Behind the front of a mobile robot sits a stereo depth camera. It needs a window that it can see through and that makes it less noticeable.

The opening has round ends and measures 58 × 20 mm, in a flat moulded wall 3 mm thick. The outer 1.5 mm of its edge is bevelled at 45°. The camera's face stands 6 mm behind the wall's inner face, with two 10 mm lenses 15 mm to each side of the opening's centre. On the inside, the wall of a neighbouring recess passes 12.4 mm below the opening's centre line. The outer face should lie flush with the wall. Expect fingers and cleaning agents, but no load beyond a push with a finger. Quantity: 3,000 a year.

The window is a plug with a lip behind it, bonded from inside. I mould it in tinted polycarbonate: clear enough for the camera, dark enough to hide it, and tough under fingers. Bare, though, it scratches under a cloth, and alkaline cleaners and solvents can craze it. Either would cloud the camera's view. So before it is bonded in, it gets a clear acrylic hard coat, sprayed on and cured by UV, about 0.01 mm thick. The coat covers the outer face and the outer 1.5 mm of the sides, which the bevel leaves open to cleaners. The lip is masked, so that the adhesive grips bare polycarbonate.

The plug is 57.7 × 19.7 mm and 3 mm deep, so it ends flush, and leaves 0.15 mm all round behind the bevel. Its sides have 1° of draft, narrowing outward, which also helps it into the opening.

The lip is 1.2 mm thick and leaves 4.8 mm to the camera. It cannot be equally wide everywhere. The recess's wall allows 12.4 mm below the centre, so the lip reaches only 11.25 mm there. At both ends there is room, and it extends 5 mm past the opening; most of the adhesive goes there. The mould is gated at one end of the lip, out of the camera's view.

CAD program (build123d, mm):

```python
"""Oval window."""

from build123d import *

WALL = 3
PLAY = 0.3  # between mouldings
WINDOW_W = 58
WINDOW_H = 20
LENS_LIP, LENS_LIP_T = 2.5, 1.2


def level(z):
    """Sketch in x and y; extrudes upward."""
    return Plane.XY.offset(z)


def slots(plane, points, length, width, angle=0):
    with BuildSketch(plane) as sketch:
        with Locations(*points):
            SlotOverall(length, width, rotation=angle)
    return sketch.sketch


with BuildPart() as window:
    extrude(slots(level(0), [(0, 0)], WINDOW_W - PLAY, WINDOW_H - PLAY), WALL, taper=1)  # hard-coated outside; the lip stays bare for the adhesive
    extrude(slots(level(-LENS_LIP_T), [(0, 0)], WINDOW_W + 4 * LENS_LIP, WINDOW_H + LENS_LIP), LENS_LIP_T)

result = window.part
```
